On an unmanned aircraft, a lift motor is screwed straight onto the roof of a boom, and its round foot would stand bare in the airstream. A fairing has to blend it in.

Datum: rotor axis and boom axis.
- Boom: 44 x 34 mm, 5 mm corners, running past the motor both ways. The fairing can only slide on from the rear end.
- Motor bell: 69 mm in diameter, turning, from 23 mm up. Propeller: from 43 mm up.
- In the boom's floor, four rubber caps of 11 mm cover the motor's screws, 12.4 mm from the axis both ways. Two more screws with 5.7 mm heads are 10.5 mm either side, 25 mm aft. All must stay reachable.
- A removable cover under the boom starts 71 mm ahead, and further screws sit 94 mm aft.
- No thrust passes through it. Rain must drain.
- Need: 120 a year.

Since it must slide along the boom, the fairing is a closed sleeve, with a bore 0.1 mm larger than the boom all round for the glue. It is sintered in nylon, then filled and painted. The curves cost nothing extra that way.

At the motor it swells to 84 mm wide, and its rim stands 22 mm above the boom's axis at the sides and up to 26 mm fore and aft. It fades to about 1 mm over the boom at each end. At 70 mm either way it stops just short of the cover ahead and well short of the screws behind. The walls are 0.9 mm, because only air presses on them.

A 73 mm well leaves 2 mm round the bell. Its wall runs down below the boom's roof, so the motor's foot stands directly on the boom and the nylon is never clamped.

One window of 38 x 54 mm underneath, set 5 mm aft of the axis, uncovers all four caps and the two screws behind them. It is also the drain.

The part in build123d (millimetres):

```python
"""Rear seat. A sleeve on the boom that swells round the rear motor's foot."""

import math
from bisect import bisect
from build123d import *

GLUE = 0.1  # bond line
BOOM_W = 44
BOOM_H = 34
BOOM_R = 5
ROTOR_Z = (3, BOOM_H / 2)
REAR_SEAT = [(0, 42, -20, 30, 0.75), (1, 42, -20, 30, 0.75), (18, 40.5, -19.9, 29, 0.72), (34, 35.5, -19.3, 26, 0.6), (50, 28.3, -18.6, 21.4, 0.41), (62, 24.2, -18.1, 18.8, 0.31), (70, 23, -18, 18, 0.28)]
SEAT_WALL = 0.9
SEAT_WELL = 73
SEAT_WINDOW = (38, 54, -5)  # under a rear motor, for its screws and as a drain: width, length, middle
sin, cos, tan = (lambda a, f=f: f(math.radians(a)) for f in (math.sin, math.cos, math.tan))


def rod(d, start, end):
    way = Vector(end) - Vector(start)
    return Solid.make_cylinder(d / 2, way.length, Plane(start, z_dir=way))


def table_row(rows, y):
    """A table's row at any station, on curves that never overshoot its rows."""
    knots = [math.sqrt(row[0]) for row in rows]
    rates = [[(v - u) / (q - p) for u, v in zip(a[1:], b[1:])] for a, b, p, q in zip(rows, rows[1:], knots, knots[1:])]
    slopes = [rates[0], *([2 * p * q / (p + q) if p * q > 0 else 0 for p, q in zip(a, b)] for a, b in zip(rates, rates[1:])), rates[-1]]
    k = min(max(bisect(knots, math.sqrt(y)), 1), len(knots) - 1) - 1
    h = knots[k + 1] - knots[k]
    t = (math.sqrt(y) - knots[k]) / h
    return [(1 + 2 * t) * (1 - t) ** 2 * a + t * (1 - t) ** 2 * h * p + t * t * (3 - 2 * t) * b + t * t * (t - 1) * h * q for a, b, p, q in zip(rows[k][1:], rows[k + 1][1:], slopes[k], slopes[k + 1])]


def table_inside(rows, y, wall):
    """A row that begins with half width, bottom and top, one wall further in."""
    row, ahead = table_row(rows, y), table_row(rows, y + 0.01)
    return [row[k] + way * wall * math.hypot(1, (ahead[k] - row[k]) / 0.01) for k, way in enumerate((-1, 1, -1))] + row[3:]


FORWARD = Rot(90, 0, 0)


def boom_section(inset=0):
    return RectangleRounded(BOOM_W - 2 * inset, BOOM_H - 2 * inset, BOOM_R - inset)


def seat_body(rows, origin, start, end, wall=0):
    """A motor's seat from start to end, one wall in, lofted through ovals; its rows count from origin."""
    sections = []
    for y in (start + (end - start) * (1 - cos(6 * k)) / 2 for k in range(31)):
        half, bottom, top, share = table_inside(rows, abs(y - origin), wall)
        with BuildSketch() as oval:
            RectangleRounded(2, 2, share)
            scale(by=(half, (top - bottom) / 2, 1))
        sections.append(Pos(0, y, (top + bottom) / 2) * FORWARD * oval.wire())
    return Solid.make_loft(sections)


def seat_shell(body, room, floor, start):
    """A shell with a well for the motor down to floor, less the boom, which runs through it from start toward +y."""
    with BuildPart() as shell:
        add(body)
        add(room - rod(SEAT_WELL + 2 * SEAT_WALL, (0, 0, floor), (0, 0, 50)), mode=Mode.SUBTRACT)
        add(rod(SEAT_WELL, (0, 0, floor - 1), (0, 0, 50)), mode=Mode.SUBTRACT)
        with BuildSketch(Plane.XZ.offset(-start)):
            boom_section(-GLUE)
        extrude(amount=start - 200, mode=Mode.SUBTRACT)
    return shell.part


reach, (w, l, y) = REAR_SEAT[-1][0], SEAT_WINDOW
with BuildPart() as seat:
    add(seat_shell(seat_body(REAR_SEAT, 0, -reach, reach), seat_body(REAR_SEAT, 0, 18 - reach, reach - 18, SEAT_WALL), ROTOR_Z[1] - 2, -reach))
    with BuildSketch():
        with Locations((0, y)):
            RectangleRounded(w, l, 6)
    extrude(amount=-BOOM_H, mode=Mode.SUBTRACT)

result = seat.part
```
